The fixed part of a small drone motor: it holds the stator and the rotor's bearings, and bolts up under an arm.

All heights are below the mounting face:
- Four M2 screws on a 12 mm circle come down through the face by 2.9 mm.
- Stator: 8.6 mm bore, 5.5 mm high, its lower end at 11.7 mm. Its coils reach up to 4.7 mm.
- Two 3 x 7 x 3 mm ball bearings, one from 0.5 to 3.5 mm, the other from 8.7 to 11.7 mm. Outer rings mustn't creep. The rotor's thrust pushes the lower one upward.
- Loads: 10 N upward thrust and 0.09 N m. Rotor speed reaches 40,000 rpm under load.

Four to a drone, 4,000 a year. Keep it light.

Both bearings need to be in line at 40,000 rpm, so this is a turned part. 7075-T6 keeps it light and holds an M2 thread in a thin flange.

The bearing seats are 6.99 mm, a light press on the 7 mm rings. Between them the bore drops to 6 mm. That leaves a shoulder at each end, and the lower one takes the 10 N.

The stator slides on a seat of 8.56 mm up to a 9.6 mm shoulder, and is glued. At 0.09 N m the glue sees 21 N on 148 mm², or 0.14 MPa. The wall between stator and lower bearing is just under 0.8 mm, all that the two bores leave.

The flange is 16.4 mm across and 2.5 mm thick, tapped right through, and clears the coils by 2.2 mm. Four scallops between the screws remove metal that carries nothing. They are milled after turning.

CAD program (build123d, mm):

```python
"""Motor base. z = 0 is the mounting face; the part hangs below it, so the brief's heights are negative z."""

import math
from build123d import *

MOTOR_HOLES = [(6, 0), (0, 6), (-6, 0), (0, -6)]  # M2 on the 12 mm motor circle
BASE_D, BASE_FLANGE, BASE_SHOULDER_D, BASE_L, BASE_BORE, BASE_SCALLOP = 16.4, 2.5, 9.6, 11.7, 6, (10.3, 4)
BEARING_D = 7
BEARING_W = 3
SPACER_T = 0.5
BEARING_SEAT_D = BEARING_D - 0.01
STATOR_H = 5.5
STATOR_BORE = 8.6
GLUE_GAP = 0.04
DOWN = (Align.CENTER, Align.CENTER, Align.MAX)
CUT = Mode.SUBTRACT


def nearest(shape, point):
    return min(shape.vertices(), key=lambda v: math.dist((v.X, v.Y), point[:2]))


def rounded(points):
    """A polygon; a third number at a corner is its radius."""
    with BuildSketch() as sketch:
        Polygon(*[p[:2] for p in points], align=None)
        for p in points:
            if len(p) > 2:
                fillet(nearest(sketch, p), p[2])
    return sketch.sketch


def section(points):
    """A half section (radius, height), ready to revolve about z."""
    return Plane.XZ * rounded(points)


seat, r, upper = (STATOR_BORE - GLUE_GAP) / 2, BEARING_SEAT_D / 2, -SPACER_T - BEARING_W
with BuildPart() as base:
    revolve(section([(r + 0.3, 0), (BASE_D / 2 - 0.3, 0), (BASE_D / 2, -0.3), (BASE_D / 2, -BASE_FLANGE), (BASE_SHOULDER_D / 2, -BASE_FLANGE),
                     (BASE_SHOULDER_D / 2, STATOR_H - BASE_L), (seat, STATOR_H - BASE_L), (seat, 0.25 - BASE_L), (seat - 0.25, -BASE_L),
                     (r + 0.2, -BASE_L), (r, 0.2 - BASE_L), (r, BEARING_W - BASE_L), (BASE_BORE / 2, BEARING_W - BASE_L),
                     (BASE_BORE / 2, upper), (r, upper), (r, -0.3)]), Axis.Z)
    with Locations(*MOTOR_HOLES):
        Cylinder(1, BASE_FLANGE, align=DOWN, mode=CUT)
    with PolarLocations(BASE_SCALLOP[0], 4, 45):
        Cylinder(BASE_SCALLOP[1], BASE_FLANGE, align=DOWN, mode=CUT)

result = base.part
```
